A humanoid robot's depth camera looks out through the front of its head. We need the pane that covers it.

1. The pane lies in a flat pocket in the printed nylon face: 72.4 mm wide, 25.4 high and 2 deep, with 8 mm corner radii. Along the middle of its lower edge the face bulges forward, and the pocket is over 1 mm deeper.
2. In the pocket's floor is the camera's opening, 64.4 by 18.4 mm, centred. The camera's front stands 0.5 mm behind the floor.
3. The pane must not stand out from the face. The camera must see through it, yet hardly show from outside.
4. No screws in view. Dry indoor use, wiped clean by hand. Ten a year.

This is a flat, see-through cover, so I cut it by laser from black-tinted acrylic sheet. The sheet's own faces stay as the optical surfaces, and no tool is needed. Glass would also do, but is more likely to break if the head knocks against something.

At 72 by 25 mm the pane has 0.2 mm of play on every side. Its corners have a radius of 7.8 mm, which keeps that gap even round the pocket's 8 mm corners. A pane 2 mm thick fills the pocket and leaves no room for glue: with 0.1 mm of glue under it, and sheet that may run 0.2 mm over its nominal thickness, it stands up to 0.3 mm out from the face. So the pane is 1.5 mm thick, also a stock sheet, which puts it about 0.4 mm below the face, and still 0.2 mm below with the thickest sheet.

The floor leaves a land 3.8 mm wide at the ends and 3.3 mm along the top and bottom, under the pane's edge. Glue there holds it without screws, and must be kept out of the opening. How much light the tint passes has to be tried with the camera before the sheet is ordered.

The model, in CadQuery:

```python
"""Brow window."""

import cadquery as cq

WINDOW = (72, 25, 1.5)  # the pocket is 2 deep, which leaves room for glue and thick sheet

result = cq.Workplane("XY").rect(WINDOW[0], WINDOW[1]).extrude(WINDOW[2]).edges("|Z").fillet(7.8)
```
